Base of a 24 g caged toy quadcopter; it carries everything and stands on the floor. 50,000 a year, used indoors. Datum: floor centre, z up, nose −y. Unsigned points repeat in four quadrants.

- Motors: cans 6 × 15 mm, axes (21.2, 18.5), top z 17; leads leave the tail for the board.
- Cage shell: seat z 15.3; posts 15.3 to 16.3 mm from each motor axis; bridges between front and rear cages at x 23.8 to 25; 1.2 mm screws from below at (28.2, 5.6), (34.4, 25.1), (16.9, 32.6), (6.8, 13.1).
- Flight board: underside z 18.2; 1.5 mm edge notches at (13.6, 3.3); 1.2 mm screws at (±12.2, 0).
- Cell with pads: 8 mm wide, y −10.5 to 10.5, z 3.4 to 18.2; its protection board, 5.5 mm wide, runs on to y −12.5.
- Camera: 6.5 mm square, y −20 to −16.6, axis z 18.55, 5.2 mm barrel.
- Charge socket: 4.25 × 3.5 mm, under the board, y 13.75 to 19.25.
- Aerial sleeve: 1.2 mm, from (+7, +0.9, 4.4), heading 38° noseward of +x; plug enters from below.

Loads: 20 N sideways on a cage rim; 5 N a foot.

One piece has to hold four motors, the cell and the boards in line, so I mould it in ABS, with every hollow open upward or downward and no slides.

The motor pods are also the legs. Each can rests on a ledge at z 2, between six crush ribs 5.8 mm across, 0.2 mm tight. Three grip at its foot and three near z 12, which keeps it upright.

A channel-shaped arm ties each pod to the belly and carries the leads. With 5 N at the foot and a 16.5 mm lever, its section modulus of about 5 mm³ gives 17 MPa. Three 1.1 mm spokes run out to a hoop 1.4 mm wide and 2.3 mm deep, which takes the knock; its corners beside the screw ears need a test.

The belly has 1 mm walls round the cell. Four pegs locate the board. The camera gets a saddle and a wall to be glued to, the charge socket a cradle, and the aerial a groove and a 3 mm hole for its plug.

The part in build123d (millimetres):

```python
"""Lower frame."""

import functools
import math
from build123d import *

ROTOR_X, ROTOR_Y = 21.2, 18.5
ROTOR = (ROTOR_X, ROTOR_Y)
DIAGONAL = math.degrees(math.atan2(ROTOR_Y, ROTOR_X))
SEAT_Z = 15.3  # the upper shell stands on the lower frame here
WALL, DRAFT, GAP = 1, 0.75, 0.2
FIT, BOND = 0.1, 0.05  # play of what is located, and a glue line
RING_R, RING_BORE_R = 16.3, 15.3  # at the foot of the posts
RING_MID_R = (RING_R + RING_BORE_R) / 2
LOW_HOOP_Z, LOW_HOOP_H, LOW_HOOP_W, LOW_HOOP_ROUND = 14.3, 2.3, 1.4, 0.6
WINDOWS = [(-51.5, 16), (36.5, 97), (118, 168.5)]  # between the posts
BRIDGE_X, BRIDGE_T, STAY_D = 25, 1.2, 1.2
BOSS_D = 3
RING_BOSS_R, BODY_BOSS_R = 14.7, 15.4
RING_BOSS_ANGLES, BODY_BOSS_ANGLE = (-61.5, 26.5, 107), 200.5
EAR_D = 3
LINK_R, LINK_W = 13.7, 1  # the lower hoop runs on as a straight link behind each post, whose foot stays a full wall thick
PILOT_D, CLEAR_D = 0.95, 1.4  # for 1.2 thread-forming screws
BODY_R, BODY_X, BODY_Y = 16.5, 15, 21.2
TIP_ROUND = 1.5
CORNER_ROUND = 0.5
SKIRT_Y = 10.8
BELLY_R, BELLY_X, BELLY_Y, BELLY_Z, BELLY_ROUND = 17.9, 11.8, 15.3, 2.4, 0.7
VENT_W, VENTS = 1.2, [(-7.6, 0, 6), (-5.2, 0, 11), (5.2, -4.6, 4.5)]  # x, y, length, in the belly's floor
LEAD_IN = 0.3
POD_R, POD_KNEE_R, POD_FOOT_R, POD_KNEE_Z = 4.1, 3.95, 3.7, 4
POD_BORE, POD_MOUTH = 6.1, 6.35
POD_SLOT_W, POD_SLOT_H = 2.4, 10
LEDGE_Z, LEDGE_T = 2, 1.4
GRIP_D, GRIP_W, GRIP_RAMP = 5.8, 0.35, 1  # crush ribs, 0.2 tight on the 6 mm can
GRIP_RIBS = [((0, 102, -102), 4), ((30, 135, -120), 12)]  # angles and top: three stand on the ledge, three over the slots
POD_LUG_ANGLE, POD_LUG_W, POD_LUG_Z, POD_LUG_SLOT_H = -45, 3.2, 17.6, 14.2  # a lug beside the can's top, over the outer slot
SPOKE_T, SPOKE_ROOT_Z, SPOKE_CROWN, SPOKE_BLEND = 1.1, 10.2, 0.3, 1.2
NOTCH_RIB = 0.4  # the arm's walls run on up the body
PIP_D, PIP_H, PIP_PITCH, PIP_AT = 0.6, 0.15, 1.2, 5.6  # one dot marks a clockwise propeller and its spoke, two the others
ARM_W, ARM_Z, CHANNEL_W = 3.6, 11.7, 1.6
FIN_TOP_R, FIN_FOOT_R = 6.9, 5.9
BOARD_T, FLIGHT_Z = 0.8, 18.2
BOARD_SCREW_X, BOARD_BOSS_D, BOARD_PILOT_DEPTH = 12.2, 2.6, 4.2
PEG_ANGLE, PEG_T, PEG_W = 243.5, 0.9, 1.3  # four pegs on the frame's walls locate the flight board
CELL_L = 21
CAMERA_W, CAMERA_L = 6.5, 3.4
BARREL_D = 5.2
CAMERA_Y, CAMERA_Z = -(BODY_Y - WALL - 0.2), SEAT_Z + CAMERA_W / 2
SADDLE_Z = 16.9
CAMERA_WALL_W = 5.5
CAMERA_WALL_H = 4.5
SOCKET_Y = 14.8
SOCKET_W = 4.25
SOCKET_H = 3.5
SOCKET_FRONT = 4.45
AERIAL_AT, AERIAL_ANGLE = (7, 0.9, 4.4), -38  # root of the sleeve, 6 deep in a groove under the belly
AERIAL_HOLE_D = 3  # its plug goes up through the floor
SLEEVE_D = 1.2
UP = (Align.CENTER, Align.CENTER, Align.MIN)
DOWN = (Align.CENTER, Align.CENTER, Align.MAX)
BOSSES = [(RING_BOSS_R, angle, RING_BORE_R) for angle in RING_BOSS_ANGLES] + [(BODY_BOSS_R, BODY_BOSS_ANGLE, BODY_R)]  # radius, angle, its wall
QUADRANTS = [(1, -1), (-1, -1), (-1, 1), (1, 1)]  # front left, front right, rear right, rear left
SPIN = [-1, 1, -1, 1]  # +1: anticlockwise from above
PIPS = {-1: 1, 1: 2}


def polar(radius, angle):
    """A point at that radius and angle from the rotor at +x, +y."""
    return (ROTOR_X + radius * math.cos(math.radians(angle)), ROTOR_Y + radius * math.sin(math.radians(angle)))


def radial(radius, angle, z):
    """A level plane at such a point, with x pointing away from the rotor."""
    return Plane((*polar(radius, angle), z), x_dir=(math.cos(math.radians(angle)), math.sin(math.radians(angle)), 0), z_dir=(0, 0, 1))


def four(shape):
    """A shape at the cage at +x, +y, and its three mirror images."""
    across = shape.mirror(Plane.YZ)
    return [shape, across, shape.mirror(Plane.XZ), across.mirror(Plane.XZ)]


def drafted(plan, height, angle=DRAFT):
    """A level sketch drawn up (or down) by height, narrowing on its way."""
    way = Vector(0, 0, math.copysign(1, height))
    with BuildPart() as prism:
        extrude(plan, abs(height), dir=way)
        draft(prism.faces().filter_by(lambda face: abs(face.normal_at().Z) < 0.5), Plane(plan.face().center(), z_dir=way), angle)
    return prism.part


def sector(inner, outer, start, end, z=0):
    with BuildSketch(Plane.XY.offset(z)) as band:
        with BuildLine():
            CenterArc(ROTOR, inner, start, end - start)
            CenterArc(ROTOR, outer, start, end - start)
            Line(polar(inner, start), polar(outer, start))
            Line(polar(inner, end), polar(outer, end))
        make_face()
    return band.sketch


def star(radius, half_x, half_y, z=0, corner=0):
    """A rectangle less a circle about each rotor."""
    with BuildSketch(Plane.XY.offset(z)) as plan:
        Rectangle(2 * half_x, 2 * half_y)
        with GridLocations(2 * ROTOR_X, 2 * ROTOR_Y, 2, 2):
            Circle(radius, mode=Mode.SUBTRACT)
        if corner:
            fillet([v for v in plan.vertices() if abs(v.X) > half_x - 1e-6 or abs(v.Y) > half_y - 1e-6], corner)
    return plan.sketch


def screw_places():
    return [(sx * x, sy * y) for sx, sy in QUADRANTS for x, y in (polar(radius, angle) for radius, angle, _ in BOSSES)]


def pod():
    """A motor pod with its three spokes and its arm, which points to -x."""
    with BuildPart() as leg:
        with BuildSketch(Plane.XZ):
            Polygon((0, SPOKE_ROOT_Z), (POD_R - 0.5, SPOKE_ROOT_Z), (RING_MID_R, LOW_HOOP_Z + 0.25), (RING_MID_R, SEAT_Z), (0, SEAT_Z), align=None)
        revolve(axis=Axis.Z)
        with BuildSketch(Plane.XY.offset(SEAT_Z), mode=Mode.PRIVATE) as spokes:
            Rectangle(SPOKE_T, 2 * RING_R)
            Rectangle(RING_R, SPOKE_T, align=(Align.MIN, Align.CENTER))
            Circle(POD_KNEE_R)
            fillet([v for v in spokes.vertices() if abs(math.hypot(v.X, v.Y) - POD_KNEE_R) < 1e-6], SPOKE_BLEND)
        add(drafted(spokes.sketch, SPOKE_ROOT_Z - SEAT_Z - 1), mode=Mode.INTERSECT)
        with BuildSketch(Plane.XZ) as barrel:
            with BuildLine():
                Polyline((POD_FOOT_R, 0), (0, 0), (0, SEAT_Z), (POD_R, SEAT_Z))
                side = Line((POD_R, SEAT_Z), (POD_KNEE_R, POD_KNEE_Z))
                TangentArc(side @ 1, (POD_FOOT_R, 0), tangent=side % 1)
            make_face()
            fillet(barrel.vertices().sort_by_distance((POD_FOOT_R, 0, 0))[0], 0.3)
        revolve(axis=Axis.Z)
        add(along_arm(ARM_W, [(0, 0), (-FIN_FOOT_R, 0), (-FIN_TOP_R, ARM_Z), (-BELLY_R - WALL / 2, ARM_Z), (-BELLY_R - WALL / 2, SEAT_Z), (0, SEAT_Z)]))

        # The spokes' rounded tops, and the lug
        with BuildSketch(*[Plane.YZ.rotated((0, 0, angle)).offset(POD_R - GAP) for angle in (-90, 0, 90)]):
            with BuildLine():
                crown = ThreePointArc((-SPOKE_T / 2, SEAT_Z), (0, SEAT_Z + SPOKE_CROWN), (SPOKE_T / 2, SEAT_Z))
                Line(crown @ 1, crown @ 0)
            make_face()
        extrude(amount=RING_MID_R - POD_R)
        with BuildPart():
            with BuildSketch(Plane.YZ.rotated((0, 0, POD_LUG_ANGLE))) as lug:
                with Locations((0, SEAT_Z)):
                    Rectangle(POD_LUG_W, POD_LUG_Z - SEAT_Z, align=(Align.CENTER, Align.MIN))
                fillet(lug.vertices().group_by(Axis.Y)[-1], WALL)
            extrude(amount=POD_R)
            Cylinder(POD_R, POD_LUG_Z, align=UP, mode=Mode.INTERSECT)
            Cylinder(POD_MOUTH / 2 + LEAD_IN / 2, POD_LUG_Z, align=UP, mode=Mode.SUBTRACT)

        # Four slots beside the ledge, and the hollow under it
        with BuildPart(mode=Mode.SUBTRACT):
            for angle in range(POD_LUG_ANGLE, POD_LUG_ANGLE + 360, 90):
                with BuildSketch():
                    with PolarLocations(POD_R, 1, angle):
                        Rectangle(POD_R, POD_SLOT_W)
                extrude(amount=POD_LUG_SLOT_H if angle == POD_LUG_ANGLE else POD_SLOT_H, taper=DRAFT)
            with Locations((0, 0, LEDGE_Z - LEDGE_T)):
                Cylinder(GRIP_D / 2, SEAT_Z, align=UP, mode=Mode.SUBTRACT)
            Cylinder(GRIP_D / 2 - 0.15, LEDGE_Z - LEDGE_T, align=UP)
    return leg.part


def along_arm(width, outline):
    """A side outline, that wide at the arm's top, with draft on its flanks."""
    with BuildPart() as bar:
        with BuildSketch(Plane.XZ) as side:
            Polygon(*outline[::-1], align=None)
            fillet([v for v in side.vertices() if -BODY_R < v.X < -POD_R], CORNER_ROUND)
        extrude(amount=width, both=True)
        with BuildSketch(Plane.YZ):
            with Locations((0, SEAT_Z)):
                Trapezoid(width, SEAT_Z, 90 - DRAFT, rotation=180, align=(Align.CENTER, Align.MIN))
        extrude(amount=2 * RING_R, both=True, mode=Mode.INTERSECT)
    return bar.part


def pod_room():
    """The motor's bore, and the way of its leads under the ledge, up the fin and along the arm."""
    floor, end = ARM_Z + WALL, -BELLY_R - 2 * WALL
    with BuildPart() as room:
        with BuildSketch(Plane.XZ):
            Polygon((0, LEDGE_Z), (POD_BORE / 2, LEDGE_Z), (POD_MOUTH / 2, SEAT_Z - LEAD_IN), (POD_MOUTH / 2 + LEAD_IN / 2, SEAT_Z), (0, SEAT_Z), align=None)
        revolve(axis=Axis.Z)
        for angles, top in GRIP_RIBS:
            with BuildSketch(*[Plane.XZ.rotated((0, 0, angle)) for angle in angles]):
                Polygon((POD_MOUTH / 2, LEDGE_Z), (POD_MOUTH / 2, top + GRIP_RAMP), (GRIP_D / 2, top), (GRIP_D / 2, LEDGE_Z), align=None)
            extrude(amount=GRIP_W / 2, both=True, mode=Mode.SUBTRACT)
        add(along_arm(CHANNEL_W, [(0.7, -1), (WALL - FIN_FOOT_R, -1), (WALL - FIN_TOP_R, floor), (end, floor), (end, SEAT_Z + 1), (0.7, SEAT_Z + 1)]))
    return room.part


def aerial_plane():
    """Across the aerial's sleeve at its root, with x pointing down."""
    return Plane(AERIAL_AT, x_dir=(0, 0, -1), z_dir=Vector(1, 0, 0).rotate(Axis.Z, AERIAL_ANGLE))


def arch(width):
    """A round-topped way along the aerial's sleeve, from its root out of the belly and down to the floor."""
    with BuildPart() as way:
        with BuildSketch(aerial_plane()):
            Circle(width / 2)
            Rectangle(AERIAL_AT[2], width, align=(Align.MIN, Align.CENTER))
        extrude(amount=BELLY_X)
    return way.part


def belly_room():
    with BuildPart() as room:
        add(drafted(star(BELLY_R + WALL, BELLY_X - WALL, BELLY_Y - WALL, SEAT_Z, CORNER_ROUND), BELLY_Z + WALL - SEAT_Z))
        fillet(room.faces().sort_by(Axis.Z)[0].edges(), WALL / 4)
        add(arch(SLEEVE_D + 2 * BOND + 2 * WALL), mode=Mode.SUBTRACT)
    return room.part


def frame_rooms():
    """The hollows of the lower frame that open upward."""
    with BuildPart() as pilots:
        with Locations((0, 0, FLIGHT_Z)), GridLocations(2 * BOARD_SCREW_X, 0, 2, 1):
            Cone(PILOT_D / 2 - 0.04, PILOT_D / 2 + 0.02, BOARD_PILOT_DEPTH, align=DOWN)
            Cone(PILOT_D / 2, PILOT_D / 2 + LEAD_IN, LEAD_IN, align=DOWN)
    with BuildPart() as cradle:  # the charge socket's
        with BuildSketch(Plane.XZ.offset(-BODY_Y)):
            half, floor = SOCKET_W / 2 + FIT, FLIGHT_Z - SOCKET_H - BOND
            with BuildLine():
                Polyline((0, floor), (half, floor), (half + BOND, FLIGHT_Z - LEAD_IN), (half + LEAD_IN, FLIGHT_Z), (0, FLIGHT_Z))
                mirror(about=Plane.YZ)
            make_face()
        extrude(amount=BODY_Y - CELL_L / 2, dir=(0, -1, 0))
    return [belly_room(), cradle.part, *pilots.solids(), *four(radial(0, DIAGONAL, 0).location * pod_room())]


def low_hoop():
    """One lower hoop. It runs on behind each post, cut down to the seat where it carries an ear."""
    play = math.degrees(GAP / RING_MID_R)
    outer, bridge = RING_BORE_R - FIT, BRIDGE_X - BRIDGE_T - GAP
    side = -math.degrees(math.acos((bridge - LINK_W - ROTOR_X) / outer))
    with BuildPart() as hoop:
        # Links, cut back for the posts and down to the seat for the bosses
        for angle in RING_BOSS_ANGLES:
            with BuildSketch(radial(0, angle, LOW_HOOP_Z)):
                Circle(RING_MID_R)
                split(bisect_by=Plane.YZ.offset(LINK_R))
            extrude(amount=LOW_HOOP_H - FIT)
            with Locations(radial(RING_BOSS_R, angle, SEAT_Z)):
                Box(2 * BOSS_D, BOSS_D + 2 * FIT, LOW_HOOP_H, align=UP, mode=Mode.SUBTRACT)
        with BuildSketch(Plane.XY.offset(LOW_HOOP_Z)):
            for (_, start), (end, _) in zip([(None, RING_BOSS_ANGLES[0]), *WINDOWS], WINDOWS):
                add(sector(outer, RING_R, start - play, end + play))
            add(sector(LINK_R - WALL, RING_R, -120, RING_BOSS_ANGLES[0]))
        extrude(amount=LOW_HOOP_H, mode=Mode.SUBTRACT)
        for start, end in WINDOWS:
            with BuildSketch(Plane((*ROTOR, 0), x_dir=radial(0, start + play, 0).x_dir, z_dir=-radial(0, start + play, 0).y_dir)):
                with Locations((RING_R, LOW_HOOP_Z)):
                    RectangleRounded(LOW_HOOP_W, LOW_HOOP_H, LOW_HOOP_ROUND, align=(Align.MAX, Align.MIN))
            revolve(axis=Axis((*ROTOR, 0), (0, 0, 1)), revolution_arc=end - start - 2 * play)

        # Ears, and the ties to the bridge and to the body
        with BuildSketch(Plane.XY.offset(LOW_HOOP_Z)):
            add(sector(outer - LINK_W, outer, side, RING_BOSS_ANGLES[0]))
            with Locations((bridge, 0)):
                Rectangle(LINK_W, polar(outer - LINK_W, side)[1], align=(Align.MAX, Align.MIN))
                Rectangle(bridge - BODY_X + WALL / 2, STAY_D / 2, align=(Align.MAX, Align.MIN))
            add(sector(RING_R - LOW_HOOP_W + 0.05, RING_R - 0.05, WINDOWS[-1][1] - 5, BODY_BOSS_ANGLE))
            add(sector(RING_BORE_R + 0.05, BODY_R + WALL, 175, BODY_BOSS_ANGLE))
            with Locations(*[polar(radius, angle) for radius, angle, _ in BOSSES]):
                Circle(EAR_D / 2)
            for angle in RING_BOSS_ANGLES:
                with Locations(radial(RING_BOSS_R, angle, 0).location):
                    Rectangle(RING_R - 0.05 - RING_BOSS_R, EAR_D, align=(Align.MIN, Align.CENTER))
        extrude(amount=SEAT_Z - LOW_HOOP_Z)
    return hoop.part


def peg():
    with BuildPart() as lug:
        with BuildSketch(radial(BODY_R + WALL / 2, PEG_ANGLE, FLIGHT_Z)):
            RectangleRounded(PEG_T, PEG_W, 0.4)
        extrude(amount=BOARD_T + FIT)
        chamfer(lug.faces().sort_by(Axis.Z)[-1].edges(), GAP)
    return lug.part


@functools.cache
def make_lower_frame():
    with BuildPart() as frame:
        # Belly, floor, and the walls and pegs that carry the flight board
        add(drafted(star(BELLY_R, BELLY_X, BELLY_Y, LOW_HOOP_Z, 1), BELLY_Z - LOW_HOOP_Z))
        fillet(frame.faces().sort_by(Axis.Z)[0].edges(), BELLY_ROUND)
        extrude(star(BODY_R, BODY_X, BODY_Y - WALL - GAP, LOW_HOOP_Z, TIP_ROUND), SEAT_Z - LOW_HOOP_Z, dir=(0, 0, 1))
        with BuildSketch(Plane.XY.offset(SEAT_Z), mode=Mode.PRIVATE) as walls:
            add(star(BODY_R, BODY_X, BODY_Y - WALL - GAP, corner=TIP_ROUND))
            add(star(BODY_R + WALL, BODY_X - WALL, BODY_Y, corner=CORNER_ROUND), mode=Mode.SUBTRACT)
            Rectangle(2 * BODY_X + 2, 2 * (SKIRT_Y - 0.3), mode=Mode.INTERSECT)
            for angle in (0, 180):
                with PolarLocations(BOARD_SCREW_X, 1, angle):
                    Circle(BOARD_BOSS_D / 2)
                    Rectangle(BODY_X - WALL / 2 - BOARD_SCREW_X, BOARD_BOSS_D, align=(Align.MIN, Align.CENTER))
            for angle in (DIAGONAL, -DIAGONAL):  # notches for the motor leads, each between two ribs
                with PolarLocations(math.hypot(*ROTOR) - BODY_R, 2, angle):
                    RectangleRounded(2 * NOTCH_RIB, ARM_W - FIT, LEAD_IN)
                Rectangle(2 * BODY_X, CHANNEL_W, rotation=angle, mode=Mode.SUBTRACT)
        add([drafted(wall, FLIGHT_Z - SEAT_Z) for wall in walls.sketch.faces()])
        add(four(peg()))
        with Locations((0, 0, FLIGHT_Z - BOARD_PILOT_DEPTH - WALL)), GridLocations(2 * BOARD_SCREW_X, 0, 2, 1):
            Cone(BOARD_BOSS_D / 2 - 0.1, BOARD_BOSS_D / 2, 2 * WALL, align=UP)

        # Saddle for the lens, and the wall behind the camera
        with Locations((0, 0.1 - BODY_Y, LOW_HOOP_Z)):
            Box(BARREL_D, 2 * WALL, SEAT_Z - LOW_HOOP_Z, align=(Align.CENTER, Align.MIN, Align.MIN))
        with BuildSketch(Plane.XZ.offset(BODY_Y - 0.1)):
            with Locations((0, SEAT_Z)):
                Rectangle(BARREL_D, SADDLE_Z - SEAT_Z, align=(Align.CENTER, Align.MIN))
            with Locations((0, CAMERA_Z)):
                Circle(BARREL_D / 2 + BOND, mode=Mode.SUBTRACT)
        extrude(amount=-WALL)
        with BuildSketch(Plane((0, CAMERA_Y + CAMERA_L + BOND, SEAT_Z)), mode=Mode.PRIVATE) as backing:
            Rectangle(CAMERA_WALL_W, WALL, align=(Align.CENTER, Align.MIN))
        add(drafted(backing.sketch, CAMERA_WALL_H, 0.5))
        chamfer(frame.edges().filter_by(Axis.X).sort_by_distance((0, CAMERA_Y + CAMERA_L, SEAT_Z + CAMERA_WALL_H))[0], LEAD_IN)

        # Cradle round the charge socket, whose cheeks carry the flight board's tail end
        with BuildSketch(Plane((0, BELLY_Y - WALL / 2, SEAT_Z)), mode=Mode.PRIVATE) as cradle:
            Rectangle(SOCKET_W + 2 * FIT + 2 * WALL, SOCKET_Y + SOCKET_FRONT + WALL / 2 - BELLY_Y, align=(Align.CENTER, Align.MIN))
        add([drafted(cradle.sketch, z - SEAT_Z) for z in (FLIGHT_Z, FLIGHT_Z - SOCKET_H - WALL)])

        add(four(low_hoop()))
        add(four(radial(0, DIAGONAL, 0).location * pod()))
        add(frame_rooms(), mode=Mode.SUBTRACT)
        with Locations(*[(x, y, LOW_HOOP_Z) for x, y in screw_places()]):
            Cylinder(CLEAR_D / 2, SEAT_Z - LOW_HOOP_Z, align=UP, mode=Mode.SUBTRACT)
        with Locations(*[on_arm(quadrant, -PIP_AT - k * PIP_PITCH, 0, SEAT_Z) for quadrant, spin in zip(QUADRANTS, SPIN) for k in range(PIPS[spin])]):
            Cylinder(PIP_D / 2, SPOKE_CROWN + PIP_H, align=UP)

        # Groove for the aerial's sleeve, the hole for its plug, and the vents
        add(arch(SLEEVE_D + 2 * BOND), mode=Mode.SUBTRACT)
        with BuildSketch(Plane.XY.offset(BELLY_Z)):
            with Locations(tuple(aerial_plane().offset(GAP - AERIAL_HOLE_D / 2).origin)[:2]):
                Circle(AERIAL_HOLE_D / 2)
            for x, y, length in VENTS:
                with Locations((x, y)):
                    SlotOverall(length, VENT_W, rotation=90)
        extrude(amount=WALL, mode=Mode.SUBTRACT)
    return frame.part


def on_arm(quadrant, along, across, z):
    """A point so far from that rotor toward the body, and so far to the side."""
    x, y, _ = radial(0, DIAGONAL, 0).from_local_coords((-along, across, 0))
    return (quadrant[0] * x, quadrant[1] * y, z)


result = make_lower_frame()
```
